- Carries the safety warning on the door of a grinding wheel's guard, in the operator's view.
- The door is flat steel sheet, 3 mm thick and painted. Once the guard is assembled, work on the plate should need only the door's front.
- Datum: the spindle's axis on the door's front. The plate's centre is 52 mm above it.
- Room: the door reaches 191 mm to each side up to a height of 108 mm, and narrows above that. A thumb screw with a 28 mm head stands 179 mm to the right and 45 mm up.
- Coolant mist, grit and wiping with rags, two shifts a day. The plate has to stay on for the machine's life.
- No load but the door's slam.
- Quantity: 200 a year.

A warning has to stay legible and stay on. I choose aluminium 5052, because it doesn't rust where grit scratches the paint. At 0.8 mm it is stiff enough, as the door backs it everywhere. A laser cuts the outline and holes, then it is painted.

The plate measures 120 x 78 mm. Its right edge ends 60 mm from the middle, 105 mm short of the thumb screw's head, so a hand on the screw doesn't cover the text. The corners have a 3 mm radius, since rags and hands pass over them.

Four grooved pins of 2 mm hold it, and they are driven in from the front. Glue alone could let go as coolant creeps under the edge. The holes are 2.4 mm, so small errors between plate and door don't matter. They lie 5 mm from the edges, which keeps the field between them free for the text.

CAD program (OpenSCAD, mm):

```openscad
// Warning plate. The origin is the plate's centre on the door's front,
// 52 mm above the spindle's axis; y points up, z out toward the operator.

$fn = 96;

warning_size = [120, 78, 0.8];
corner_r = 3;
rivet_d = 2;
rivets = [for (x = [-55, 55], y = [-34, 34]) [x, y]];
eps = 0.01;

wide = warning_size[0];
high = warning_size[1];
thick = warning_size[2];

module outline() {
    offset(r = corner_r)
        square([wide - 2 * corner_r, high - 2 * corner_r], center = true);
}

difference() {
    linear_extrude(height = thick)
        outline();

    for (at = rivets)
        translate([at[0], at[1], -eps])
            cylinder(d = rivet_d + 0.4, h = thick + 2 * eps);
}
```
